To drop its hose, a firefighting robot slides a collar 12 mm along a 75.9 mm round inlet, and one part must carry the push to that collar. With the inlet's axis as datum, an electric rod pushes with 400 N at 74 mm to one side, level with the axis. It must not hold the part back when someone pulls by hand. A 6 mm stud on the rod's tip guides a return spring. Hand knobs with M6 studs pull at ±80 mm across and 36 mm up. The collar's flange is 104 mm across, with four 4.5 mm holes on a 95 mm circle at 45°. Water and grit are constant; 120 sets are built yearly.

Rod, knobs and collar all act along the same direction, so a single flat plate across the inlet can join them. I cut it from 4.76 mm stainless 304, which needs no coating that sliding and grit would wear off.

A 77 mm hole clears the inlet by about 0.5 mm all round, so the collar does the guiding and the plate never rubs. Round it the plate has a 54 mm radius, just over the flange, with four M4 threads for the collar's screws.

A broad ear reaches the rod and one knob, a slim one the other knob. The rod's hole is a plain 6.2 mm: the rod's face pushes the plate, while the stud slides freely when a hand pulls. The knobs' holes are tapped M6.

At the flange's edge the rod's push has a lever of 22 mm, or 8.8 N m. The plate is at least 56 mm wide there, so bending stays under 8,800 / 211 = 42 MPa.

CAD program (OpenSCAD, mm):

```openscad
// Release fork. The rod only pushes it. By its two knobs it is pulled aft against a spring, with or without power.

$fn = 192;

T5 = 4.76;
SIDES = [-1, 1];
RELEASE_Y = 74;
FORK_PCR = 47.5;
KNOB_AT = [80, 36];
eps = 0.01;

function polar(radius, degrees) = radius * [cos(degrees), sin(degrees)];

// Places on a bolt circle.
function circle_of(radius, count, first = 0) =
    [for (k = [0 : count - 1]) polar(radius, first + 360 * k / count)];

// An outline wrapped tightly round circles [u, v, r].
module lobes(circles) {
    hull()
        for (c = circles)
            translate([c[0], c[1]])
                circle(r = c[2]);
}

// Holes through the plate at each place.
module holes(d, places) {
    for (p = places)
        translate([p[0], p[1], -eps])
            cylinder(d = d, h = T5 + 2 * eps);
}

knobs = [for (s = SIDES) [s * KNOB_AT[0], KNOB_AT[1]]];

difference() {
    linear_extrude(T5)
        lobes([
            [0, 0, 54],
            [RELEASE_Y, 0, 9],
            for (k = knobs) [k[0], k[1], 8]
        ]);
    holes(77, [[0, 0]]);
    holes(4, circle_of(FORK_PCR, 4, 45));
    holes(6.2, [[RELEASE_Y, 0]]);
    holes(6, knobs);
}
```
